This is the top of a load-carrying robot, and it also keeps rain out of the shell. Loads are slid on, so nothing may stand up. From the centre, mirrored into all quarters, the shell's outline has corners at (525, 340), (440, 425), (330, 425) and (220, 315). Thirty-two M4 countersunk screws, heads 9 across, pull it onto a gasket: at y = 305 with x = 0, 102 and 204; at x = 515 with y = 0, 101, 202 and 303; at (410, 415) and (306, 387). Welding leaves these threads up to 2 off, along x at the two ends and along y elsewhere. A steel frame touches the underside and carries the 200 kg, bolted through with M6 at x = ±150, y = 0, ±100 and ±200, and at y = ±118, x = 0 and ±100. The frame's M6 nuts are closed at the bottom, and a ring of sealant on each closes its hole in the deck. Round each M4 screw the gasket reaches at least 8 out from the screw's middle, and a patch of thread locker seals the thread. One per robot, 100 a year.

The frame takes the load, so the deck is a cover that must be flat, flush and tight. It is one sheet of 5052-H32, cut to the shell's outline with 3 mm corner radii.

The screw heads set the thickness. A 9 mm head over a 4.5 mm hole sinks 2.25 mm, which would break through 2 mm sheet, so I take 3 mm.

Because the shell's threads wander, the 32 holes are slots 5 mm between centres, along x at the ends and along y elsewhere, countersunk over their whole length. That gives 2.5 mm each way and still leaves 3 mm of metal to the edge where a slot points straight at it. The 16 M6 holes stay round, at 6.6 mm, since they place the deck on the frame.

The laser cuts everything. A router then sinks the slots and breaks the outer edges by 0.4 mm, where hands push and loads slide.

CAD program (CadQuery, mm):

```python
"""Deck."""

import math
import cadquery as cq

LENGTH = 1050
WIDTH = 850
WAIST_X, WAIST_Y = 220, 315
LOBE_CUT = 85
DECK_T = 3
EDGE_IN, WAIST_PITCH, END_PITCH, LOBE_SCREW_X, NOTCH_SCREW_X, DECK_SLOT_L = 10, 102, 101, 410, 306, 5
PAYLOAD_X, PAYLOAD_Y, PAYLOAD_PITCH = 150, 118, 100
CLEAR = {3: 3.4, 4: 4.5, 5: 5.5, 6: 6.6, 8: 9, 10: 11}  # ISO 273 medium
SINK = {3: 6.8, 4: 9, 6: 13.4}  # for ISO 10642 heads
EDGE_BREAK = 0.4  # on the cut edges that a hand meets


def four_ways(points):
    return sorted({(a * x + 0, b * y + 0) for x, y in points for a in (-1, 1) for b in (-1, 1)})


def half_outline():
    """The left half of the bow tie, from the front round to the rear."""
    notch = WIDTH / 2 - WAIST_Y
    front = [(LENGTH / 2, WIDTH / 2 - LOBE_CUT), (LENGTH / 2 - LOBE_CUT, WIDTH / 2),
             (WAIST_X + notch, WIDTH / 2), (WAIST_X, WAIST_Y)]
    return front + [(-x, y) for x, y in reversed(front)]


NOTCH_SCREW_Y = NOTCH_SCREW_X + WAIST_Y - WAIST_X - round(EDGE_IN * math.sqrt(2))
DECK_SCREWS = four_ways([(k * WAIST_PITCH, WAIST_Y - EDGE_IN) for k in range(3)] + [(LENGTH / 2 - EDGE_IN, k * END_PITCH) for k in range(4)]
                        + [(LOBE_SCREW_X, WIDTH / 2 - EDGE_IN), (NOTCH_SCREW_X, NOTCH_SCREW_Y)])
PAYLOAD_HOLES = four_ways([(PAYLOAD_X, k * PAYLOAD_PITCH) for k in range(3)] + [(k * PAYLOAD_PITCH, PAYLOAD_Y) for k in range(2)])

deck = (
    cq.Workplane("XY")
    .polyline(half_outline() + [(-x, -y) for x, y in half_outline()])
    .close()
    .extrude(DECK_T)
    .edges("|Z")
    .fillet(3)
    .faces("|Z")
    .edges()
    .chamfer(EDGE_BREAK)
)

slots = (
    cq.Workplane("XY")
    .pushPoints([(x, y) for x, y in DECK_SCREWS if abs(x) > LOBE_SCREW_X])
    .slot2D(DECK_SLOT_L + CLEAR[4], CLEAR[4], 0)
    .pushPoints([(x, y) for x, y in DECK_SCREWS if abs(x) <= LOBE_SCREW_X])
    .slot2D(DECK_SLOT_L + CLEAR[4], CLEAR[4], 90)
    .extrude(DECK_T)
)
deck = deck.cut(slots)
slot_edges = [e for w in deck.faces(">Z").val().innerWires() for e in w.Edges()]
deck = deck.newObject(slot_edges).chamfer((SINK[4] - CLEAR[4]) / 2)

deck = (
    deck.faces(">Z")
    .workplane(origin=(0, 0, DECK_T))
    .pushPoints(PAYLOAD_HOLES)
    .cskHole(CLEAR[6], CLEAR[6] + 2 * EDGE_BREAK, 90)
)

result = deck
```
